Grippers are bolted to the end of a 5 kg robot arm through this flange. Its outer face has to follow ISO 9409-1-50-4-M6: a Ø63 pilot, a Ø31.5 recess, four M6 on Ø50 and a Ø6 pin hole on the same circle.

The flange closes a tool housing of Ø86 with a Ø66 bore. An O-ring lies in a rebate at the mouth of the bore, 1.2 mm deep. The housing has eight M2.5 threads on Ø76, the first at 22.5°, and a Ø3 dowel on Ø80 at 225° that stands out 2.5 mm. The tool face must lie 12 mm above the housing's end. In an emergency stop the gripper pulls with 150 N, and the last joint twists with up to 28 N m. Water must not get through to the electronics behind. Yearly need: 200.

The standard fixes the front and the housing fixes the back, so what remains is to fit threads, screw heads and a seal into 12 mm. I turn it from 6061-T6 bar and mill the holes.

The middle stays closed. Below the 6 mm recess there is a floor of 10 mm, and the M6 holes are blind, 9 mm deep, so no water passes the tool's screws. A spigot of Ø65.95, 4 mm long, centres the flange and backs the O-ring, which the Ø86 rim squeezes.

That rim is 5 mm thick. The M2.5 heads sink 2.8 mm into it, outside the Ø63 pilot, so nothing stands up beside it. With 1.2 kN in each screw and a friction of 0.15, they hold 8 × 1,200 × 0.15 × 0.038 = 55 N m against 28. The dowel hole, Ø3.1, sets the angle.

The model, in build123d:

```python
"""Tool flange. z runs outward from the centre of the robot's wrist: the housing ends at 163, and the tool face lies at 175."""

import math
from types import SimpleNamespace as Sizes
from build123d import *

TOOL_LENGTH = 175
SLIP = 0.05
LEAD_IN = 0.5  # chamfer of bores and spigots
CLEARANCE = {2.5: 2.9, 3: 3.4, 4: 4.5, 5: 5.5, 8: 9}
COVER_SINK = 5
DOWEL_PLAY = 0.1
PLATE_Z = 163
PILOT_Z = 168
TOOL_BORE = 66
TOOL_D = 86
TOOL_M = 2.5
TOOL_SCREWS = 8
PLATE_CIRCLE = 76
ISO_PILOT, ISO_RECESS, ISO_DEPTH, ISO_CIRCLE, ISO_M, ISO_PIN, ISO_HOLE_DEPTH, ISO_PIN_DEPTH = 63, 31.5, 6, 50, 6, 6, 9, 7
FACE_HOLE_CIRCLE, FACE_HOLE_D, FACE_HOLE_DEPTH = 40, 2.5, 4  # three small holes round the recess
TOOL_SPIGOT, TOOL_DOWEL_CIRCLE, TOOL_DOWEL_ANGLE, TOOL_DOWEL_OUT = 4, 80, 225, 2.5
BOARD_T = 1.6
SMALL = dict(family="small", shaft=17, bore=13, nose=16, land=20, flats=15, ring_seat=15.5, tube=(12, 10), bearing=(26, 5), bearing_name="6803", inner_ring=19.9,
             hub=15, guide=(21, 4), guide_name="6702", nose_seal=(22, 3), land_seal=(26, 4), wave=(25.6, 21.4, 0.3, 40),
             m=2.5, brake_d=47, disc_t=2, pcd=40, back=4, rings=(32, 20), dowel=3, dowel_length=8, lip=1.5, pillar_af=5,
             board_d=54, board_hole=13, notch=7.5, lead_slot=(21.1, 10, 9.2), lead_r=24.7, core=1.6, loom=3, tie_y=19.5, anchor=(6, 7.5, -3.5), coil=6,
             sockets=dict(power_in=("Nano-Fit side", -11, 5, 0), control_in=("GH5 side", 11, 12, 0), power_out=("Nano-Fit 2", -6, -20, 0), control_out=("GH5", 5, -20, 0),
                          motor=("Nano-Fit 3", 21.5, 0, 90), brake=("GH2", -18.5, -1.5, 90), reader=("SH6", -17.3, 7.5, 90), thermistor=("SH2", 14.3, -17.5, 0)))
PILLAR = 10
SHORT_PILLAR = 6
SHOULDER_T = 1.5
BOSS_WALL = 2.5
WAVE_HEIGHT = 1.4
RING_T = 4.5
RING_GAP = 0.5
CARRIER_T = 2
CARRIER_RIM = 3.5
ANCHOR_TAB = 6.5
ANCHOR_HEAD = 1.5
TIE_SIZE = (2.5, 1)


def drive(**sizes):
    """The sizes of a drive, with the levels along its axis that follow from them."""
    d = Sizes(**sizes)
    d.spline_end = d.flange_t + d.spline_t
    d.inner_end = d.spline_end + d.inner_t
    d.outer_end = d.inner_end + d.lip
    d.cap_z = d.outer_end + d.hat_t
    d.housing_z = d.cap_z + d.cap_t
    d.seat_z = d.housing_z + d.housing_t
    d.stack_z = d.housing_z + d.overhang + 1
    d.back_z = d.stack_z + d.stack + d.overhang + 1
    d.brake_z = d.back_z + d.back
    d.boss_end = d.back_z + d.bearing[1] + WAVE_HEIGHT + SHOULDER_T
    d.brake_end = d.brake_z + d.brake_t
    d.ring_z = d.brake_end + RING_GAP
    d.shaft_end = d.ring_z + RING_T
    d.reader_z = d.brake_end + SHORT_PILLAR
    d.carrier_z = d.reader_z + BOARD_T + SHORT_PILLAR
    d.board_z = d.carrier_z + CARRIER_T + SHORT_PILLAR
    d.board_top = d.board_z + BOARD_T
    d.tube_end = d.board_top
    d.anchor_z = d.board_top + PILLAR
    d.front_bearing_z = d.housing_z - d.bearing[1]
    d.nose_z = d.front_bearing_z - 1 - d.land_seal[1]
    d.shaft_z = d.flange_t - d.nose_seal[1] + 0.5
    d.flange_d, d.housing_d, d.boss_d, d.hat_bore = d.spline_d + 4, d.stator + 5, d.bearing[0] + 2 * BOSS_WALL, d.race_d + 2
    d.mount_t, d.mount_bore = 2 * d.out_m, d.out_pcd - 3 * d.out_m
    d.out_head, d.tie_head, d.brake_head = d.out_screw - d.mount_t + 1, d.seat_z - d.m - 0.2, d.back_z + d.brake_screw
    d.brake_lead_r, d.reader_r, d.notch_r = d.pcd / 2 + 1.5, d.rings[0] / 2 + 2, d.board_d / 2 - d.notch / 4
    d.guide_ring, d.tab_y, d.bridged = d.hub + 2, d.anchor[2], d.size == 32  # only the largest drive's board needs a heat bridge
    d.cam_z, d.tie_z, d.carrier_side = d.flange_t + 1, d.anchor_z - ANCHOR_TAB + ANCHOR_HEAD + TIE_SIZE[0] / 2, d.pcd / 4 + CARRIER_RIM
    return d


D14 = drive(size=14, rated=7.8, peak=28, ring_d=70, ring_pcd=64, ring_m=3, ring_n=4, ring_screw=20, race_d=53, spline_d=50, pitch_d=35.6,
            out_pcd=44, out_m=3, out_n=6, out_screw=20, flange_t=4, spline_t=6, inner_t=12, hat_t=2.5, cap_t=2, housing_t=4.5, seat_t=5, tie_screw=10,
            stator=50, stack=8, overhang=4, rim=1.6, gap_d=35, rotor_bore=26, hub_holes=None, torque=0.25, amps=3.4, rpm=5000, brake_t=12, brake=0.2, brake_screw=16,
            grams=Sizes(spline=42, flex=30, cam=16, inner=100, outer=135, stator=83, rotor=24, brake=85), **SMALL)
UP = (Align.CENTER, Align.CENTER, Align.MIN)


def polar(radius, degrees):
    return radius * math.cos(math.radians(degrees)), radius * math.sin(math.radians(degrees))


def circle_of(diameter, count, start=0):
    return [polar(diameter / 2, start + 360 * k / count) for k in range(count)]


def chamfered(corners):
    """Corners (radius, z), or (radius, z, chamfer), as the points of an outline."""
    points = []
    for before, corner, after in zip(corners[-1:] + corners[:-1], corners, corners[1:] + corners[:1]):
        if len(corner) == 2:
            points.append(corner)
            continue
        for other in (before, after):
            share = corner[2] / math.dist(corner[:2], other[:2])
            points.append(tuple(a + (b - a) * share for a, b in zip(corner[:2], other[:2])))
    return points


def profile(corners):
    """The half section of a round piece, to revolve about z."""
    with BuildSketch(Plane.XZ) as sketch:
        with BuildLine():
            Polyline(chamfered(list(corners)), close=True)
        make_face()
    return sketch.sketch


def rods(diameter, z0, z1, spots=((0, 0),), plane=Plane.XY):
    """Cylinders from z0 to z1 over a plane: holes, bosses, core prints."""
    with BuildPart() as body:
        with Locations(*[(x, y, min(z0, z1)) for x, y in spots]):
            Cylinder(diameter / 2, abs(z1 - z0), align=UP)
    return [plane * solid for solid in body.part.solids()]


PLATE_SCREWS = circle_of(PLATE_CIRCLE, TOOL_SCREWS, 180 / TOOL_SCREWS)
ISO_HOLES = circle_of(ISO_CIRCLE, 4, 45)
ISO_PIN_HOLE = circle_of(ISO_CIRCLE, 1, 270)
PLATE_SINK = 2.8
FACE_HOLES = circle_of(FACE_HOLE_CIRCLE, 3, 90)
TOOL_DOWEL = circle_of(TOOL_DOWEL_CIRCLE, 1, TOOL_DOWEL_ANGLE)


def tool_flange_section():
    back, boss, floor = PLATE_Z - TOOL_SPIGOT, (TOOL_BORE - SLIP) / 2, TOOL_LENGTH - ISO_DEPTH
    return [(0, back), (boss, back, LEAD_IN), (boss, PLATE_Z), (TOOL_D / 2, PLATE_Z, LEAD_IN), (TOOL_D / 2, PILOT_Z, 1), (ISO_PILOT / 2, PILOT_Z),
            (ISO_PILOT / 2, TOOL_LENGTH, 1), (ISO_RECESS / 2, TOOL_LENGTH, 1), (ISO_RECESS / 2, floor), (0, floor)]


with BuildPart() as flange:  # ISO 9409-1-50-4-M6
    revolve(profile(tool_flange_section()), Axis.Z)
    add(rods(ISO_M, TOOL_LENGTH - ISO_HOLE_DEPTH, TOOL_LENGTH, ISO_HOLES) + rods(ISO_PIN, TOOL_LENGTH - ISO_PIN_DEPTH, TOOL_LENGTH, ISO_PIN_HOLE), mode=Mode.SUBTRACT)
    add(rods(FACE_HOLE_D, TOOL_LENGTH - FACE_HOLE_DEPTH, TOOL_LENGTH, FACE_HOLES), mode=Mode.SUBTRACT)
    add(rods(CLEARANCE[TOOL_M], PLATE_Z, PILOT_Z, PLATE_SCREWS) + rods(COVER_SINK, PILOT_Z - PLATE_SINK, PILOT_Z, PLATE_SCREWS), mode=Mode.SUBTRACT)
    add(rods(D14.dowel + DOWEL_PLAY, PLATE_Z, PLATE_Z + TOOL_DOWEL_OUT + 0.5, TOOL_DOWEL), mode=Mode.SUBTRACT)

result = flange.part
```
